Small plastic wheels keep the front of a beach robot from digging in. Each needs something to turn on, and something to keep it from coming off.

The wheel is 84 in diameter and 32 wide, with a plain bore of 16. Its tread takes up only the outer 26 of that width, so the tread's middle is 19 from the wheel's inner face. It runs beside an 8 mm stainless bracket, which has one M8 thread on the wheel's axis. From the bracket's outer face there are 78 to the hood's side sheet.

Expect 1.3 kN upwards at the middle of the tread when the nose drops over a ridge. The wheel makes up to 220 turns a minute, in salty sand and without grease. Changing a worn wheel should take one tool. 40 a year.

I turn journal and retaining flange as one stainless piece and clamp it to the bracket with a single M8 screw through its middle. One key then frees the wheel.

The journal is 15.8 in diameter, 0.2 under the bore, so that sand grains don't seize it. It is 32.5 long, which leaves the wheel 0.5 of end play however tight the screw is. The flange is 36 across and 5 thick, with a bevelled rim.

With the end play taken up outwards, the load bends it at the bracket with 1.3 kN x 19.5 mm = 25 N m. With its 9 mm bore the journal sees about 73 MPa. The screw must keep the foot from lifting, which takes about 10 kN of preload, within reach of a stainless M8 of class 70, which yields at about 16 kN.

All in all it stands 37.5 out from the bracket, well inside the hood. It is made from 304 bar, drilled, parted off, faced and passivated.

The part in CadQuery (millimetres):

```python
"""Wheel stub."""

import cadquery as cq

CLEAR = {3: 3.4, 4: 4.5, 5: 5.5, 6: 6.6, 8: 9, 10: 11, 12: 13.5}
HEAD_WHEEL_W = 32

STUB_L = HEAD_WHEEL_W + 5.5

length, bore = HEAD_WHEEL_W + 0.5, CLEAR[8] / 2

result = (
    cq.Workplane("XZ")
    .polyline([
        (bore, 0), (7.4, 0), (7.9, 0.5), (7.9, length),
        (18, length), (18, length + 2), (15, STUB_L), (bore, STUB_L),
    ])
    .close()
    .revolve(360, (0, 0, 0), (0, 1, 0))
)
```
